This is the central case section of a micro servo. It carries the motor, the feet of two gear pins and a bearing. Sizes in mm; x from the case's middle, z from the servo's bottom face.

- Passes a 23.6×12.6 cut-out.
- Lower cover meets it at z 7.7, with notches 3.08×0.53×1 deep at x 5, y ±5.33. Upper cover meets it at z 18.2; its cavity is 21.6×10.4, corners cut 2.3.
- Motor from below, x −5.05: can Ø12, face at z 16.4, nose Ø4×0.8, Ø1.1 hole at y 3.6, pinion Ø2.12 up to z 19.5.
- Bush Ø2.52, z 17.1–18.7, x −0.1: 62 N.
- Wheel Ø8.48 above it, z 18.75–19.35.
- Pin Ø1.02, foot at z 20.2, x −5.8; its gear is hollow, Ø5.6, z 19.7–21.5.
- Bearing Ø5, z 16–18.5, x 5.9: 100 N.
- Under the bearing, on its axis, turns the holder of the magnet that the board's angle chip reads: Ø6.5 over its lug, z 10.2–12.5, with a stem Ø3.6 up to z 15.8.
- Circuit board z 7.7–8.5, Ø0.9 holes at x 7.7, y ±4.
- Four Ø1 screws on 20.7×9.6.
- 50,000 yearly.

One piece must hold motor, pins and bearing at their centres, so I mould it whole in PA6-GF30, with a 1 mm deck between the motor and the gears.

A 12.04 mm motor pocket in a 12.1 mm case leaves no wall at its sides once both have draft, and about 0.4 mm at the end. I open it there: two side windows 4 mm wide and one of 2.2 mm in the end.

The pin's foot lies right over the motor pinion. A bridge 4.6 mm across rises inside the hollow gear and is cut away 0.2 mm clear of the wheel. It takes the pin 1.25 mm deep, lead-in included, and keeps 0.5 mm of plastic over the pinion's room.

The motor's nose is tight in a 3.99 mm seat, which sets the first mesh, and a peg in the can's hole stops it turning. The bearing's shoulder has a 4.2 mm hole, so it touches only the outer ring. Two pegs 0.98 mm across grip the board. A 0.6 mm lip locates the upper cover, and two tongues the lower.

The part in FreeCAD (millimetres):

```python
"""Middle body."""

import math

import FreeCAD as App
import Part
from FreeCAD import Vector


class Gear:
    def __init__(self, module, teeth, shift, topping=0):
        self.module, self.teeth, self.shift, self.topping = module, teeth, shift, topping


MOTOR_PINION, FIRST_WHEEL = Gear(0.18, 9, 0.45, 0.05), Gear(0.18, 46, -0.45)
FIRST_PINION, SECOND_WHEEL = Gear(0.2, 11, 0.3, 0.25), Gear(0.2, 46, -0.3)  # the pinion's tips stay outside the output wheel's
THIRD_PINION, OUTPUT_WHEEL = Gear(0.25, 12, 0.4), Gear(0.25, 35, 0.1)


def centres(a, b):
    return a.module * ((a.teeth + b.teeth) / 2 + a.shift + b.shift)


def tip_d(gear):
    return gear.module * (gear.teeth + 2 * (1 + gear.shift - gear.topping))


OUTPUT_X = 5.9
CENTRE_X = OUTPUT_X - centres(THIRD_PINION, OUTPUT_WHEEL)
END_X = CENTRE_X - centres(FIRST_PINION, SECOND_WHEEL)
MOTOR_X = CENTRE_X - centres(MOTOR_PINION, FIRST_WHEEL)
LEAD_IN = 0.3  # where one piece has the whole lead-in
TIP_LEAD, MOUTH_LEAD = 0.2, 0.1  # where walls are thin, it is shared between the tip and the mouth that it enters
END_PLAY = 0.05
END_BORE = 1.03
PIN_PLAY = 0.01  # greased; with the teeth's backlash it leaves the output 0.9 degrees of play
END_PIN_D = END_BORE - PIN_PLAY
PIN_TOP, END_PIN_L, CENTRE_PIN_L = 25.0, 4.8, 7.9
PIN_GRIP = 0.01  # of each pin's foot
FIRST_Z = 18.75
SECOND_Z = 19.7
DRUM_ROOM_H = 1.8
BUSH_D = 2.5
DECK_BUSH_TOP = FIRST_Z - END_PLAY
DECK_BUSH_L = DECK_BUSH_TOP - PIN_TOP + CENTRE_PIN_L
LOWER_BEARING, LOWER_Z = (2, 5, 2.5), 16.0  # MR52ZZ
LOWER_TOP = LOWER_Z + LOWER_BEARING[2]
CASE_L, CASE_W, CASE_R = 23.1, 12.1, 1.1  # at the lower seam, where it is widest
DRAFT = 0.5
LOWER_SEAM = 7.7
UPPER_SEAM = 18.2
DECK_Z = 17.2
SCREW_PITCH = (20.7, 9.6)
SCREW_HOLE = 1.1
WINDOW_W = 4.0
END_WINDOW_W = 2.2
ROOM_X, ROOM_Y, ROOM_CORNER, ROOM_START = 10.7, 5.1, 2.45, 0.3  # the room for the board
PARTITION = 0.9
RIB_X = 7.7
RIB_W = 1.0
PEG_RIB_REACH = 1.7
PEG_HOLE, PEG_GRIP, PEG_PITCH, PEG_L = 0.9, 0.08, 8.0, 1.2  # two tight pegs keep the angle chip from turning
LAP_X, LAP_L, LAP_W, LAP_H = 5.0, 3.0, 0.45, 0.9  # half lap between body and bottom cover
FIT = 0.04  # a side, between mouldings
GEAR_ROOM = (21.6, 10.4, 2.3)  # length, width, corner: 0.2 clear of the wheels
LIP_W, LIP_H = 0.65, 0.6
DECK_HOLE_D, DECK_HOLE_X, DECK_HOLE_PITCH = 1.0, 9.2, 4.4
BRIDGE_D, PINION_ROOM_D = 4.6, 2.4
SEAT_WALL = 0.9
LOWER_GRIP = 0.04
MOTOR_D = 12.0
MOTOR_TOP = 16.4
POCKET_D = MOTOR_D + 0.04  # bond line
NOSE_D = 4.0
NOSE_H = 0.8
STOP_D = 6.5
NOSE_GRIP = 0.01  # the nose is tight in the deck, and so sets the first mesh
DOWEL_D = 1.0
DOWEL_Y = 3.6
DOWEL_L = 0.6
MOTOR_PINION_Z, MOTOR_PINION_FACE = 18.55, 0.95
PINION_ROOM_TOP = MOTOR_PINION_Z + MOTOR_PINION_FACE + 4 * END_PLAY
BOARD_T = 0.8
BOARD_PLAY = 0.1
BOARD_START = -0.6
UP = Vector(0, 0, 1)
DOWN = Vector(0, 0, -1)
SCREWS = [(x * SCREW_PITCH[0] / 2, y * SCREW_PITCH[1] / 2) for x in (-1, 1) for y in (-1, 1)]


def slope(height, taper):
    """How far a drafted wall moves sideways over a height."""
    return abs(height) * math.tan(math.radians(taper))


def inset_corner(corner, inset):
    """The leg of a 45 degree corner, after its outline is inset."""
    return corner - inset * (2 - math.sqrt(2))


def polygon(points, z):
    points = [Vector(x, y, z) for x, y in points]
    return Part.makePolygon(points + points[:1])


def rounded_polygon(points, radius, z):
    points = [Vector(x, y, z) for x, y in points]
    arcs = []
    for before, corner, after in zip(points[-1:] + points[:-1], points, points[1:] + points[:1]):
        u, v = (before - corner).normalize(), (after - corner).normalize()
        half = u.getAngle(v) / 2
        reach = radius / math.tan(half)
        middle = corner + (u + v).normalize() * (radius / math.sin(half) - radius)
        arcs.append((corner + u * reach, middle, corner + v * reach))
    edges = []
    for arc, following in zip(arcs, arcs[1:] + arcs[:1]):
        edges.append(Part.Arc(*arc).toShape())
        edges.append(Part.LineSegment(arc[2], following[0]).toShape())
    return Part.Wire(edges)


def prism(outline, height):
    return Part.Face(outline).extrude(Vector(0, 0, height))


def rectangle_points(x, y, length, width):
    a, b = length / 2, width / 2
    return [(x - a, y - b), (x + a, y - b), (x + a, y + b), (x - a, y + b)]


def drafted_block(x, y, length, width, z, height, taper):
    """A block centred on x, y that starts at z and narrows by the taper."""
    inset = slope(height, taper)
    return Part.makeLoft([
        polygon(rectangle_points(x, y, length, width), z),
        polygon(rectangle_points(x, y, length - 2 * inset, width - 2 * inset), z + height),
    ], True, True)


def case_outline(z, inset=0.0):
    points = rectangle_points(0, 0, CASE_L - 2 * inset, CASE_W - 2 * inset)
    return rounded_polygon(points, CASE_R - inset, z)


def gear_room_outline(z, inset=0.0):
    """The gear room in plan: its corners cut inside the screws."""
    length, width, corner = GEAR_ROOM
    x, y, c = length / 2 - inset, width / 2 - inset, inset_corner(corner, inset)
    points = [(c - x, -y), (x - c, -y), (x, c - y), (x, y - c), (x - c, y), (c - x, y), (-x, y - c), (-x, c - y)]
    return rounded_polygon(points, 1.2 - inset, z)


def board_room_outline(z, start, inset=0.0, corner=ROOM_CORNER):
    """The room beside the motor in plan."""
    x, y = ROOM_X - inset, ROOM_Y - inset
    return polygon([(start, -y), (x - corner, -y), (x, corner - y), (x, y - corner), (x - corner, y), (start, y)], z)


def rib(y, reach, z, height):
    """A rib that widens by the draft; its corners are all but sharp at z and grow rounder with the height."""
    draft = slope(height, DRAFT)
    return Part.makeLoft([
        rounded_polygon(rectangle_points(RIB_X, y, RIB_W, 2 * reach), 0.01, z),
        rounded_polygon(rectangle_points(RIB_X, y, RIB_W + 2 * draft, 2 * (reach + draft)), draft, z + height),
    ], True, True)


def ribbed_room(z, reach, inset=0.0):
    height = DECK_Z - z
    draft = slope(height, DRAFT)
    room = Part.makeLoft([
        board_room_outline(z, ROOM_START, inset),
        board_room_outline(DECK_Z, ROOM_START + draft, inset + draft, inset_corner(ROOM_CORNER, draft)),
    ], True, True)
    wall_r = POCKET_D / 2 + PARTITION
    wall = Part.makeCone(wall_r, wall_r + draft, height, Vector(MOTOR_X, 0, z))
    return room.cut([wall, rib(-ROOM_Y, reach, z, height), rib(ROOM_Y, reach, z, height)])


def motor_pocket():
    """The can's pocket with the three windows, where little or no wall would be left."""
    height = DECK_Z - LOWER_SEAM
    return [
        Part.makeCone(POCKET_D / 2, POCKET_D / 2 + slope(height, DRAFT), height, Vector(MOTOR_X, 0, DECK_Z), DOWN),
        drafted_block(MOTOR_X, 0, WINDOW_W, CASE_W + 2, DECK_Z, -height, -DRAFT),
        drafted_block(MOTOR_X - CASE_L / 4, 0, CASE_L / 2, END_WINDOW_W, DECK_Z, -height, -DRAFT),
    ]


def pocket_lead_in():
    """The mouth of the can's pocket at the lower seam, chamfered where the wall is thick enough."""
    lead = Part.makeCone(POCKET_D / 2 + LEAD_IN, POCKET_D / 2 - LEAD_IN, 4 * LEAD_IN, Vector(MOTOR_X, 0, LOWER_SEAM))
    lead = lead.common(Part.makeBox(2 * ROOM_X, 2 * ROOM_Y, 2, Vector(-ROOM_X, -ROOM_Y, LOWER_SEAM - 1)))
    return lead.cut([Part.makeCylinder(SCREW_HOLE / 2 + PARTITION, 2, Vector(x, y, LOWER_SEAM - 1)) for x, y in SCREWS])


def peg(diameter, length, top):
    """A peg that hangs from top, with a tapered tip."""
    shank = Part.makeCylinder(diameter / 2, length - LEAD_IN, top, DOWN)
    tip = Part.makeCone(diameter / 2, diameter / 2 - TIP_LEAD, LEAD_IN, top + DOWN * (length - LEAD_IN), DOWN)
    return shank.fuse(tip)


def countersunk_hole(radius, mouth_radius, depth, mouth, way=DOWN):
    """A hole with a 90 degree countersink, whose cone runs to its point."""
    hole = Part.makeCylinder(radius, depth, mouth, way)
    return hole.fuse(Part.makeCone(mouth_radius, 0, mouth_radius, mouth, way))


board_top, bridge_top = LOWER_SEAM + BOARD_T, SECOND_Z + DRUM_ROOM_H - END_PLAY
seat_d, seat_z = LOWER_BEARING[1] + 2 * SEAT_WALL, LOWER_Z - SEAT_WALL

body = Part.makeLoft([
    case_outline(LOWER_SEAM),
    case_outline(UPPER_SEAM, slope(UPPER_SEAM - LOWER_SEAM, DRAFT)),
], True, True)
body = body.cut(motor_pocket())
body = body.cut(pocket_lead_in())

# Sensor room, and the board's recess at its mouth
body = body.cut(ribbed_room(board_top, PEG_RIB_REACH, BOARD_PLAY))
body = body.cut(prism(board_room_outline(LOWER_SEAM, BOARD_START - BOARD_PLAY), BOARD_T))

# The partition is relieved, so that the two ribs bear on the board; each ends in a peg
body = body.cut(Part.makeBox(RIB_X / 2, 2 * ROOM_Y, BOARD_PLAY, Vector(BOARD_START - BOARD_PLAY, -ROOM_Y, board_top)))
for y in (-PEG_PITCH / 2, PEG_PITCH / 2):
    body = body.fuse(peg(PEG_HOLE + PEG_GRIP, PEG_L, Vector(RIB_X, y, board_top)))

# Tongues of the half lap, with tapered ends
for y in (-ROOM_Y - LAP_W / 2, ROOM_Y + LAP_W / 2):
    tongue = Part.makeBox(LAP_L, LAP_W, LAP_H - LEAD_IN, Vector(LAP_X - LAP_L / 2, y - LAP_W / 2, LOWER_SEAM + LEAD_IN - LAP_H))
    tongue = tongue.fuse(drafted_block(LAP_X, y, LAP_L, LAP_W, LOWER_SEAM + LEAD_IN - LAP_H, -LEAD_IN, 25))
    body = body.fuse(tongue)

# Screw holes, cored from both ends; the screws find them by their pointed tips
body = body.cut([Part.makeCylinder(SCREW_HOLE / 2, UPPER_SEAM - LOWER_SEAM, Vector(x, y, LOWER_SEAM)) for x, y in SCREWS])

# Lip that locates the top cover
lip = prism(gear_room_outline(UPPER_SEAM, FIT), LIP_H)
lip = lip.makeChamfer(LEAD_IN, [e for e in lip.Edges if e.CenterOfMass.z > UPPER_SEAM + LIP_H - 0.01])
lip = lip.cut(prism(gear_room_outline(UPPER_SEAM, FIT + LIP_W), LIP_H))
body = body.fuse(lip)

# Bridge over the motor pinion, clear of the first wheel
bridge_h = bridge_top - UPPER_SEAM
bridge_draft = slope(bridge_h, 2 * DRAFT)
wheel_room_r = tip_d(FIRST_WHEEL) / 2 + 0.2
bridge = Part.makeCone(BRIDGE_D / 2, BRIDGE_D / 2 - bridge_draft, bridge_h, Vector(END_X, 0, UPPER_SEAM))
bridge = bridge.cut(Part.makeCone(wheel_room_r, wheel_room_r + bridge_draft, bridge_h, Vector(CENTRE_X, 0, UPPER_SEAM)))
body = body.fuse(bridge)

# Boss and seat of the deck bush, and the end pin's seat
boss_top = Vector(CENTRE_X, 0, DECK_BUSH_TOP - 2 * END_PLAY)
body = body.fuse(Part.makeCylinder(BUSH_D / 2 + SEAT_WALL, boss_top.z - MOTOR_TOP, boss_top, DOWN))
body = body.cut(countersunk_hole(BUSH_D / 2, BUSH_D / 2 + MOUTH_LEAD, DECK_BUSH_L - 2 * END_PLAY, boss_top))
body = body.cut(countersunk_hole((END_PIN_D - PIN_GRIP) / 2, END_PIN_D / 2 + MOUTH_LEAD, bridge_top - PIN_TOP + END_PIN_L, Vector(END_X, 0, bridge_top)))

# Stop for the can with its peg, the nose's seat and room for the pinion
motor_top = Vector(MOTOR_X, 0, MOTOR_TOP)
body = body.fuse(peg(DOWEL_D, DECK_Z - MOTOR_TOP + DOWEL_L, Vector(MOTOR_X, DOWEL_Y, DECK_Z)))
body = body.fuse(Part.makeCylinder(STOP_D / 2, DECK_Z - MOTOR_TOP, motor_top))
body = body.cut(Part.makeCylinder(PINION_ROOM_D / 2, PINION_ROOM_TOP - MOTOR_TOP, motor_top))
body = body.cut(countersunk_hole((NOSE_D - NOSE_GRIP) / 2, NOSE_D / 2 + LEAD_IN, NOSE_H + END_PLAY, motor_top, UP))

# Seat of the lower bearing: its shoulder bears on the outer ring only
seat = Vector(OUTPUT_X, 0, seat_z)
body = body.fuse(Part.makeCylinder(seat_d / 2, LOWER_TOP - seat_z, seat))
body = body.cut(countersunk_hole((LOWER_BEARING[1] - LOWER_GRIP) / 2, LOWER_BEARING[1] / 2 + LEAD_IN, LOWER_BEARING[2], Vector(OUTPUT_X, 0, LOWER_TOP)))
body = body.cut(Part.makeCylinder(LOWER_BEARING[1] / 2 - 0.4, LOWER_TOP - seat_z, seat))
for y in (-DECK_HOLE_PITCH / 2, DECK_HOLE_PITCH / 2):
    body = body.cut(Part.makeCylinder(DECK_HOLE_D / 2, UPPER_SEAM - DECK_Z, Vector(DECK_HOLE_X, y, DECK_Z)))

result = body.removeSplitter()
Part.show(result)
```
